Each pole of our breaker has a stack of disc springs in a steel cup, which presses the contacts together. A plunger loads the stack from below. We need the part that closes the cup, 2,400 a year. Levels are from the cup's lower face.

1. Cup: 48 mm outside, with an M42 x 1.5 thread 11 mm deep.
2. Plunger: its 21.94 mm shank passes through and has to be guided. Its 38 mm collar must be stopped 8 mm inside the cup, as this sets the springs' preload of 1860 N. There is no other adjustment of the preload.
3. With the contacts closed, the collar stands 3 mm off its stop. At each opening it strikes the stop and pulls the contacts apart, 20,000 times.
4. A lever below comes up to 10 mm from the cup's face.
5. Fitters tighten it with a hand tool.

The stop must stand at a fixed depth, so the part is a threaded ring with a head. The head seats on the cup's face, and the thread's end face, 8 mm further in, stops the collar. The preload then comes from turned lengths, not from the fitter's feel.

It is turned from C45 and zinc plated. The steel has to stand the collar's blows. The preload itself is light on the thread: 1860 N / (π x 40 mm x 4.7 mm / 2) = 6 N/mm².

Under the head the thread runs out into a neck of 39.7 mm, 2.3 mm long. Without it, the last turns would keep the head off the cup.

The 22 mm bore guides the shank with 0.06 mm of play over a length of 11 mm.

The head is as wide as the cup, 48 mm, and 5 mm thick, which leaves another 5 mm to the lever. Two flats 46 mm apart take a spanner.

Nothing in the ring's shape keeps the collar's blows from working it loose. Each turn back would lower the stop by 1.5 mm, and the preload with it. The thread is therefore set with thread-locking compound when the ring is tightened. Both threads are degreased first, the compound goes on the ring's thread only, clear of the bore, and it cures before the breaker is first operated.

The part in build123d (millimetres):

```python
"""Cup nut. Its thread is set with thread-locking compound, against the blows of the collar."""

import math
from build123d import *

def arm(centre, length, angle):
    return centre[0] + length * math.cos(math.radians(angle)), centre[1] + length * math.sin(math.radians(angle))


def heading(start, end):
    return math.degrees(math.atan2(end[1] - start[1], end[0] - start[0])) % 360


SIDES = (-1, 1)
RIGHT = (1, 0, 0)
BACK = (0, 1, 0)
UP = (0, 0, 1)


def corner(before, here, after):
    """Start, middle and end of the arc that rounds a corner (u, v, radius)."""
    a, b, c = (Vector(*p[:2]) for p in (before, here, after))
    back, on = (a - b).normalized(), (c - b).normalized()
    half = math.radians(back.get_angle(on)) / 2
    reach = here[2] / math.tan(half)
    return [b + back * reach, b + (back + on).normalized() * (here[2] / math.sin(half) - here[2]), b + on * reach]


def outline(*points):
    """A closed outline; a third number rounds that corner."""
    corners = [corner(points[k - 1], p, points[(k + 1) % len(points)]) if len(p) > 2 and p[2] else [Vector(*p[:2])] for k, p in enumerate(points)]
    with BuildSketch() as sketch:
        with BuildLine():
            for here, following in zip(corners, corners[1:] + corners[:1]):
                if len(here) == 3:
                    ThreePointArc(*here)
                if (following[0] - here[-1]).length > 1e-6:
                    Line(here[-1], following[0])
        make_face()
    return sketch.sketch


def chamfered(points, size, *corners):
    """The points of an outline, with the corners at those places in the list cut off."""
    cut_off, result = {k % len(points) for k in corners}, []
    for k, p in enumerate(points):
        result += [arm(p, size, heading(p, other)) for other in (points[k - 1], points[(k + 1) % len(points)])] if k in cut_off else [p]
    return result


def rect(u0, u1, v0, v1, r=0):
    return outline((u0, v0, r), (u1, v0, r), (u1, v1, r), (u0, v1, r))


SKETCH_PLANES = {"X": (Plane.YZ, RIGHT), "Y": (Plane.XZ, BACK), "Z": (Plane.XY, UP)}
LATHE_PLANES = {"X": (Plane.YX, Axis.X), "Y": (Plane.XY, Axis.Y), "Z": (Plane.XZ, Axis.Z)}


def pad(axis, sketch, start, end, mode=Mode.ADD):
    plane, way = SKETCH_PLANES[axis]
    extrude(Pos(Vector(way) * min(start, end)) * (plane * sketch), abs(end - start), dir=way, mode=mode)


def cut(axis, sketch, start, end):
    pad(axis, sketch, start, end, Mode.SUBTRACT)


def spin(axis, sketch, mode=Mode.ADD, centre=(0, 0, 0)):
    """Revolves a section drawn in (radius, level)."""
    plane, line = LATHE_PLANES[axis]
    revolve(Pos(centre) * (plane * sketch), Axis(centre, line.direction), mode=mode)


def stepped(axis, start, *steps, bore=0, lead=0):
    """From the level start, each step is (diameter, level at which it ends); lead chamfers both ends."""
    points, level = [(bore / 2, start)], start
    for d, end in steps:
        points += [(d / 2, level), (d / 2, end)]
        level = end
    points.append((bore / 2, level))
    spin(axis, outline(*chamfered(points, lead, *([1, -2] if lead else []), *([0, -1] if lead and bore else []))))


with BuildPart() as gland:
    stepped("Z", -5, (48, 0), (39.7, 2.3), (42, 8), bore=22, lead=1)
    for s in SIDES:
        cut("Z", rect(s * 23, s * 25, -10, 10), -5, 0)

result = gland.part
```
